- Lets a front caster of a robotic mower swivel endlessly, and drop 6 mm when the nose is lifted. A sensor notices that drop.
- Stem: stainless steel, 7.4 mm, upright.
- Heights count from the underside of the mower's floor. A blind hole of about 14 mm goes up from there, 24 mm deep.
- The fork's shoulder, 14 mm across, bears upward at -16 mm. A clip on the stem, 12 mm across, sits at +14 mm in use and must land at +8 mm.
- Two 3.9 mm screws enter the floor from below, 12 mm to either side of the stem and 23 mm toward the mower's middle.
- Load: 50 N upward. If the wheel strikes a stone, 114 N push level at its axle, 51 mm under the fork's shoulder.
- Wet, gritty, never greased by the owner.
- 40,000 a year.

Steel has to turn and slide here, wet and without care, so the bush is acetal: it runs dry and hardly swells. It is injection moulded, and the bore is then drilled straight to 7.6 mm, which leaves the stem 0.2 mm of play.

The barrel fills the 24 mm between the fork's shoulder and the clip's landing. Both of its ends are stops.

A stone sets its strength. 114 N at 51 mm below give 114 × 75 / 24 = 356 N at the lower end. That end stands 13 mm below the flange, where a section of about 14 mm outside and 7.6 mm inside sees 356 × 13 / 240 = 19 MPa. Acetal yields at about 60. A sharp corner between barrel and flange on the underside would raise the stress there two to three times, to between 38 and 57 MPa: too close to yield for a blow. So this corner has a radius of 1 mm, which holds the peak to about twice the 19, or 38 MPa.

The top 8 mm sit in the floor's hole and locate the bush. A 3 mm flange spreads toward the two screws and narrows round the stem.

The model, in CadQuery:

```python
"""Caster bush, with the stem along the z axis. The floor's underside, where the brief's heights start, is at z = 114; the mower's middle lies toward -y."""

from math import hypot, radians, tan
import cadquery as cq

DRAFT = tan(radians(1.0))
CLEAR_4 = 4.5
FLOOR_Z = 114
BUSH_Z = (98, 122)
BUSH_SCREWS = [(-12, -23), (12, -23)]
BUSH_BORE = 7.6
FLANGE = 3


def flange_outline(inset=0):
    """The flange's rounded outline, moved inward by inset."""
    x, y = BUSH_SCREWS[1]
    x0, y0, x1, y1 = x + 7, y - 5.5, 9, 11
    slope = (x1 - x0) / (y1 - y0)
    shift = inset * hypot(1, slope)
    low, high = y0 + inset, y1 - inset
    a = x0 + slope * inset - shift
    b = x1 - slope * inset - shift
    return (
        cq.Sketch()
        .polygon([(-a, low), (a, low), (b, high), (-b, high), (-a, low)])
        .vertices("<Y")
        .fillet(4 - inset)
        .reset()
        .vertices(">Y")
        .fillet(8 - inset)
        .reset()
    )


# the barrel, with a radius of 1 where it meets the flange's underside
barrel = (
    cq.Workplane("XZ")
    .polyline([
        (0, BUSH_Z[0]),
        (6.8, BUSH_Z[0]),
        (6.96, FLOOR_Z - FLANGE),
        (9, FLOOR_Z - FLANGE),
        (7, FLOOR_Z),
        (6.9, BUSH_Z[1] - 0.6),
        (6.4, BUSH_Z[1]),
        (0, BUSH_Z[1]),
    ])
    .close()
    .revolve(360, (0, 0), (0, 1))
    .edges("%CIRCLE")
    .filter(lambda e: abs(e.radius() - 6.96) < 1e-3)
    .fillet(1)
)

# the flange narrows downward by the draft
flange = (
    cq.Workplane("XY", origin=(0, 0, FLOOR_Z - FLANGE))
    .placeSketch(
        flange_outline(DRAFT * FLANGE),
        flange_outline().moved(cq.Location((0, 0, FLANGE))),
    )
    .loft(ruled=True)
)

screw_holes = (
    cq.Workplane("XY", origin=(0, 0, FLOOR_Z - 4))
    .pushPoints(BUSH_SCREWS)
    .circle(CLEAR_4 / 2)
    .extrude(5)
)

bore = (
    cq.Workplane("XZ")
    .polyline([
        (0, BUSH_Z[0]),
        (BUSH_BORE / 2 + 0.4, BUSH_Z[0]),
        (BUSH_BORE / 2, BUSH_Z[0] + 0.4),
        (BUSH_BORE / 2, BUSH_Z[1]),
        (0, BUSH_Z[1]),
    ])
    .close()
    .revolve(360, (0, 0), (0, 1))
)

result = barrel.union(flange).cut(screw_holes).cut(bore)
```
